This is the spinning muzzle of a turret's barrel. Players must see it turn, at 180 rpm, from 10 m. Stations run forward from the shoulder of the sleeve that drives it.

1. Sleeve: spigot 40.6 mm across and 7 mm long, with M2 threads at station 3.5, at 60° and 240°.
2. Bearing: 17 x 26 x 5 mm, from station 9 to 14, fitted from the front. Only its outer ring, outside 23.5 mm, may be touched.
3. A fixed lamp inside, 32.5 mm across, runs from station 14.6 to 31.5 and must shine out forward. Its M3 set screw, at station 18, is turned from outside.
4. A hand may press down on the muzzle with 100 N.
5. The muzzle ends no further than station 40.
6. Wet beads; 400 a year.

To be seen turning it needs a pattern, so I print it in white and paint one half of its round black. With six rows of three holes, a stepped outside and a hollow inside, it suits printing in nylon powder: no tool and no supports.

From 10 m the holes alone wouldn't show it turning. A 3.4 mm hole spans only 1.2 minutes of arc there, about the least that the eye resolves at rest, and at 180 rpm 18 rows pass each second and blur to an even tone. The black half is up to 46.5 mm wide even at the slimmer front, or 16 minutes, and dark and white each come round three times a second. It covers the outside over the whole length, and also the faces that look forward, since a player straight ahead sees only those.

The black half's edges run through the two screw holes, at 60° and 240°, which place the mask. The paint is a matt two-part polyurethane over a primer for nylon, to stand the wet beads. It is sprayed before the bearing goes in, with both ends plugged, so that the socket and the seat stay bare.

The rear socket is 41 mm and takes the sleeve's spigot; two sunk M2 screws hold it. A 2 mm floor follows, then the bearing's seat. Printed bores vary, so the seat is 26.5 mm with six small ribs that bite 0.05 mm. They yield and centre the ring, and epoxy fills the rest. No machining is needed.

Ahead of the seat the wall is 2 mm thick and 46.5 mm across. The hand's load bends it at less than 1 MPa. The muzzle's opening is 34 mm, 0.75 mm clear of the lamp all round. The holes are 3.4 mm, so the lamp's set screw and its key pass through one of the rearmost, at station 18.

The model, in CadQuery:

```python
"""Shroud. Stepped muzzle with six rows of holes; it seats the front bearing. z runs forward, and station 0 is at z = 80."""

import math

import cadquery as cq

CLEAR_M3 = 3.4
CLEAR_M2 = 2.4
LEAD_IN = 0.5
BEARING_OD = 26
BEARING_W = 5
OUTER_LIP = 23.5
BEARING_FRONT = 89
FACES = range(0, 360, 60)
SHROUD_S, RING_D, RING_S1, SHROUD_D, MUZZLE_BORE, MUZZLE_S = 80, 53, 94, 46.5, 34, 116.5
SPIGOT_D, SPIGOT_END, SHROUD_SCREW_S, SHROUD_SEAT = 41, 87, 83.5, 23.3
SHROUD_HOLES = [98 + 6.5 * k for k in range(3)]
SLEEVE_SEAT, SEAT_RIBS, RIB_D, RIB_BITE = 26.5, 6, 1.6, 0.05  # as sintered: the ribs yield and centre the ring, and epoxy fills the rest
LAMP_END = 111.5


def radial(angle, r):
    """A workplane r out from the axis, facing outward; its own x is the station z."""
    c, s = math.cos(math.radians(angle)), math.sin(math.radians(angle))
    return cq.Workplane(cq.Plane(origin=(r * c, r * s, 0), xDir=(0, 0, 1), normal=(c, s, 0)))


def spin_profile(points):
    """Revolves a half section, given as (diameter, z), about z."""
    return cq.Workplane("XZ").polyline([(d / 2, z) for d, z in points]).close().revolve(360, (0, 0, 0), (0, 1, 0))


SHROUD_SCREW_ANGLES = (60, 240)  # the half of the outside between them is painted black, front faces too


def seat_ribs(start, end):
    """The ribs of a bearing seat; their ends at the mouth are pointed."""
    rib = spin_profile([(0, start), (RIB_D, start), (RIB_D, end - 1.5), (0.8, end - 0.5), (0, end - 0.5)]).val()
    return (
        cq.Workplane("XY")
        .polarArray((BEARING_OD + RIB_D) / 2 - RIB_BITE, 0, 360, SEAT_RIBS)
        .eachpoint(lambda loc: rib.moved(loc))
    )


seat, floor, hollow = SLEEVE_SEAT, BEARING_FRONT + BEARING_W, SHROUD_D - 4
shroud = spin_profile([
    (SPIGOT_D + 2 * LEAD_IN, SHROUD_S), (RING_D - 3, SHROUD_S), (RING_D, SHROUD_S + 1.5), (RING_D, RING_S1 - 2), (RING_D - 3, RING_S1),
    (SHROUD_D, RING_S1), (SHROUD_D, MUZZLE_S - 1), (SHROUD_D - 2, MUZZLE_S), (MUZZLE_BORE + 1, MUZZLE_S), (MUZZLE_BORE, MUZZLE_S - 0.5),
    (MUZZLE_BORE, LAMP_END - 1), (MUZZLE_BORE + 3.5, LAMP_END - 1), (MUZZLE_BORE + 3.5, MUZZLE_S - 2), (hollow, MUZZLE_S - 2),
    (hollow, BEARING_FRONT), (seat + 4, BEARING_FRONT), (seat + 4, floor),
    (seat + 2 * LEAD_IN, floor), (seat, floor - LEAD_IN), (seat, BEARING_FRONT), (OUTER_LIP, BEARING_FRONT), (OUTER_LIP, SPIGOT_END),
    (SPIGOT_D, SPIGOT_END), (SPIGOT_D, SHROUD_S + LEAD_IN),
])
shroud = shroud.union(seat_ribs(BEARING_FRONT, floor))
for a in FACES:
    # the lamp's set screw goes in through one of the rearmost
    shroud = shroud.copyWorkplane(radial(a, SHROUD_D / 2)).pushPoints([(s, 0) for s in SHROUD_HOLES]).hole(CLEAR_M3, 3)
for a in SHROUD_SCREW_ANGLES:
    shroud = (
        shroud.copyWorkplane(radial(a, RING_D / 2))
        .pushPoints([(SHROUD_SCREW_S, 0)])
        .cboreHole(CLEAR_M2, 4.4, RING_D / 2 - SHROUD_SEAT, 7)
    )

result = shroud
```
